- This body holds the ceramic liner of a small metering pump and connects its tubes. Seven a pump, 420 a year.
- Datum: front face of a 4 mm mounting plate, on the piston's axis; "out" is away from the plate.
- Plate: 22.3 mm hole, and a 2.2 mm wide slot reaching 14.5 mm from the axis, which must set the ports' direction, square to the slot.
- Behind the plate, an M22 × 1.5 nut bears on the plate. Springs in it press seals and liner outward with 200 N, wherever the body ends.
- Liner: 16 mm outside, from 9 mm behind to 29 mm out. A 6 mm long seal pack of the same diameter follows behind it.
- The liner's outer end needs a seal. It has two opposite flat port seats, 7 mm from the axis and 17 mm out, for 1/4-28 fittings that reach in 8 mm.
- Medium at up to 3.5 bar, pH 1 to 8.

Everything but the ports and a dowel hole is concentric, so the head is turned from PPSU rod, which resists the medium and holds a thread. The cross holes are drilled in a jig.

A 30 mm body bears on the plate with its shoulder. Its M22 × 1.5 nose passes through and ends 14 mm behind the datum. The seal pack ends at 15 mm, so the springs press on the pack and never on the plastic.

The 16 mm bore stops 29 mm out. There a recess 12.5 mm wide and 1.15 mm deep takes a 9.5 × 1.5 O-ring, squeezed by 23%, while the liner's rim rests on the surrounding floor. The end wall behind the recess is 2.85 mm; 3.5 bar bend it with little over 1 MPa.

The ports cross the body 17 mm out. From its 15 mm radius, 8 mm of fitting reach exactly to the liner's seats, so the medium touches no thread.

A 2.05 mm hole, 13 mm off axis, takes a dowel that engages the plate's slot.

CAD program (FreeCAD, mm):

```python
"""Pump head. z runs out from the shoulder that bears on the mounting plate; the nose is M22 x 1.5. The fittings pass through the body and seal on the liner's ground seats, and an O-ring seals the liner's end."""

import FreeCAD as App
import Part
from FreeCAD import Vector

PORT = 6.35
HEAD_PORT = 17
HEAD_PIN_R = 13


def turned(points):
    """A body of revolution about z from (radius, z) points."""
    corners = [Vector(r, 0, z) for r, z in points]
    face = Part.Face(Part.makePolygon(corners + corners[:1]))
    return face.revolve(Vector(0, 0, 0), Vector(0, 0, 1), 360)


HEAD_PIN_HOLE = 2.05
HEAD_PIN_DEEP = 6.3
LINER_D = 16
LINER_Z = (-9, 29)
END_SEAL = (9.5, 1.5, 1.15)

(bore, cord, squeezed), floor = END_SEAL, LINER_Z[1]
body = turned([(8.5, -14), (10, -14), (11, -13), (11, 0), (15, 0), (15, 33), (0, 33), (0, floor), (LINER_D / 2, floor), (LINER_D / 2, -13.5)])
body = body.makeFillet(3, [e for e in body.Edges if e.BoundBox.ZMin > 32])

seal = Part.makeCylinder(bore / 2 + cord, squeezed, Vector(0, 0, floor))
port = Part.makeCylinder(PORT / 2, 30, Vector(0, -15, HEAD_PORT), Vector(0, 1, 0))
pin = Part.makeCylinder(HEAD_PIN_HOLE / 2, HEAD_PIN_DEEP, Vector(HEAD_PIN_R, 0, 0))

result = body.cut(seal).cut(port).cut(pin)
Part.show(result)
```
